We need the pivot for both ends of a linear drive that moves a glider's control flap. At each end a rod end sits in an aluminium fork.

Measured from one outer face of the fork: the cheeks run from 0 to 9.9 mm and from 24.1 to 34 mm, with 10 H7 holes in line. The rod end's ball is 14 mm wide with a 10 mm bore, and fills the gap.

The drive pushes and pulls with up to 2.7 kN in short peaks. The joint swings by as much as 40 degrees, slowly. One end of each drive stands in a bay that floods with sea water.

Fitters reach the joint by hand through a small opening, from one side, and must be able to take it apart for service. Each glider has two drives, so the yearly need is eight.

A plain pin with a head at one end and a clip at the other goes in from one side and comes out again by hand. It is turned from 316 bar, because some of these joints stand in sea water.

The shank is 9.97 mm, a close sliding fit in the 10 H7 holes. Each cheek takes 1.35 kN. With an effective arm of 8.6 mm the bending stress is 1350 x 8.6 / 97 = 120 MPa, against a yield of about 205 MPa for soft 316. Shear is only 17 MPa.

The head is 15 mm across and 3 mm thick. The groove starts 34.2 mm from it, just past the fork's 34 mm, is 1.1 mm wide and leaves an 8 mm core for a standard E-clip. Order the clip in stainless steel too: the usual spring steel rusts in sea water, and once the clip breaks the pin can work its way out. Behind the groove 2.7 mm of metal remain to hold the clip. The end has a 0.8 mm chamfer, to find the second cheek when the fitter cannot see it.

CAD program (CadQuery, mm):

```python
"""Clevis pin."""

import cadquery as cq

LEVER_W = 34
PIN_D = 10


def profile(points):
    """A section of (radius, z) points, to revolve about Z."""
    return cq.Workplane("XZ").polyline(points).close()


shank, groove = PIN_D / 2 - 0.015, -LEVER_W - 0.2
result = profile([(0, 3), (7, 3), (7.5, 2.5), (7.5, 0), (shank, 0), (shank, groove), (4, groove), (4, groove - 1.1), (shank, groove - 1.1),
                  (shank, groove - 3), (shank - 0.8, groove - 3.8), (0, groove - 3.8)]).revolve(360, (0, 0, 0), (0, 1, 0))
```
